Please design the mains winding for a small instrument transformer. Each transformer has two alike, in series on 220 V and in parallel on 115 V, so we need 4,000 a year.

The winding fills a chamber 4.2 mm wide on a plastic tube, 23.2 x 28.1 mm outside with 1.4 mm corners. The cheeks stand 8.5 mm above the tube, and the winding must stay below their edges. The steel core's limb is 25 x 20 mm and may see 1.5 T at most.

Each winding gets up to 115 V plus 10 %, at 50 or 60 Hz, and carries 40 mA. Afterwards it is cast in epoxy at 60 °C, so its heat leaves only through resin and core.

The flux limit fixes the turns. At 126.5 V and 50 Hz, 900 turns give 126.5 / (4.44 × 50 × 900 × 0.0005 m²) = 1.27 T. With 750 turns it would be 1.52 T, over the limit.

I wind enamelled copper of 0.14 mm straight into the chamber. Bare copper takes 900 × 0.0154 = 13.9 mm² of the 4.2 x 7.5 mm section, or 44 %. The rest is room for enamel and for the gaps of a winding that isn't layered by hand.

The build of 7.5 mm stays 1 mm below the cheeks' edges, and the corners follow the tube's.

A mean turn is 124 mm, so the wire is 111 m long and has about 127 Ω. At 40 mA it makes 0.04² × 127 = 0.2 W, little enough for a coil buried in resin.

The model, in build123d:

```python
"""Primary winding."""

from build123d import *

CUT = Mode.SUBTRACT
LIMB, STACK = 25, 20
BORE, TUBE_T, BOBBIN_R = (STACK + 0.4, LIMB + 0.3), 1.4, 1.4
TUBE_H, TUBE_W = (size + 2 * TUBE_T for size in BORE)
PRIMARY = (4.2, 7.5)


def make_winding(width, build):
    with BuildPart() as winding:
        with BuildSketch():
            RectangleRounded(TUBE_H + 2 * build, TUBE_W + 2 * build, BOBBIN_R + build)
            RectangleRounded(TUBE_H, TUBE_W, BOBBIN_R, mode=CUT)
        extrude(amount=width / 2, both=True)
    return winding.part


result = make_winding(*PRIMARY)
```
